A robot's base needs a fixed end stop for its slewing joint, 1,000 a year. The stop sits in an iron slot 92.6 mm wide, centred 156 mm from the slewing axis, and is held by two M10 screws from above, 34 mm each side of its middle; measured up from the slot's floor, a hard dog on the turning rim strikes it sideways at 47 to 57 mm, and has a roof at 59, while the rim itself turns at a radius of 140. Each side carries a glued urethane pad, 20 long, 12 high and 4 thick, with the pads' outer faces 24 mm apart. It must bear 7 kN again and again, and once absorb a 720 J overrun within 12° of further slewing, after which it is replaced.

Two demands pull apart: stay elastic at 7 kN, yet give way in an overrun. A tooth of tough S355 on a wide foot does both, and laser cutting from 20 mm plate gives the profile without a tool.

The pads fix the tooth at 16 mm wide near its top. It widens to 22 mm at the root, so that bending spreads along it instead of gathering at one line, and the root corners have a 5 mm radius. At 7 kN and a lever of 34 mm, the root sees 7,000 × 34 / (20 × 22² / 6) = 148 MPa, well below yield.

Fully yielded, the root resists with 345 × 20 × 22² / 4 = 835 N m. Absorbing 720 J then takes 0.86 rad of bend, or about 9° of slewing, and less as the steel hardens; a blow must prove it. The 92 mm foot fits the slot, whose sides take the push, and is 18 mm high under the screw heads. The tooth's top, at 57 mm, passes 2 mm under the dog's roof.

The model, in FreeCAD:

```python
"""Stop block of the slewing joint, J1. Lies flat, as seen from the slewing axis: the heights z run along Y here, and the slot's floor is at Y = 188. The tooth tapers, so that it yields over some length."""

import FreeCAD as App
import Part
from FreeCAD import Vector

CLEAR = {3: 3.4, 4: 4.5, 5: 5.5, 6: 6.6, 8: 9, 10: 11, 16: 18}
STOP_X, STOP_Z, STOP_FOOT, STOP_TOOTH = (-166, -146), (188, 206, 231, 245), 92, (22, 16)  # z: seat, top of foot, end of taper, top of tooth; the tooth's width at root and top
STOP_MIDDLE = sum(STOP_X) / 2
STOP_ROOT_R = 5
STOP_SCREWS = [(STOP_MIDDLE, y) for y in (-34, 34)]


def mirrored(points):
    return [(-u, v) for u, v in points]


(seat, foot, neck, top), thickness = STOP_Z, STOP_X[1] - STOP_X[0]
half = [(STOP_FOOT / 2, seat), (STOP_FOOT / 2, foot), (STOP_TOOTH[0] / 2, foot), (STOP_TOOTH[1] / 2, neck), (STOP_TOOTH[1] / 2, top)]
outline = [Vector(x, y, 0) for x, y in half + mirrored(half)[::-1]]
stop = Part.Face(Part.makePolygon(outline + outline[:1])).extrude(Vector(0, 0, thickness))

roots = [e for e in stop.Edges if abs(e.CenterOfMass.y - foot) < 0.01 and abs(e.CenterOfMass.x) < STOP_TOOTH[0]]
stop = stop.makeFillet(STOP_ROOT_R, roots)

screw_holes = [Part.makeCylinder(CLEAR[10] / 2, foot - seat + 2, Vector(y, seat - 1, thickness / 2), Vector(0, 1, 0)) for _, y in STOP_SCREWS]
stop = stop.cut(screw_holes)

result = stop
Part.show(result)
```
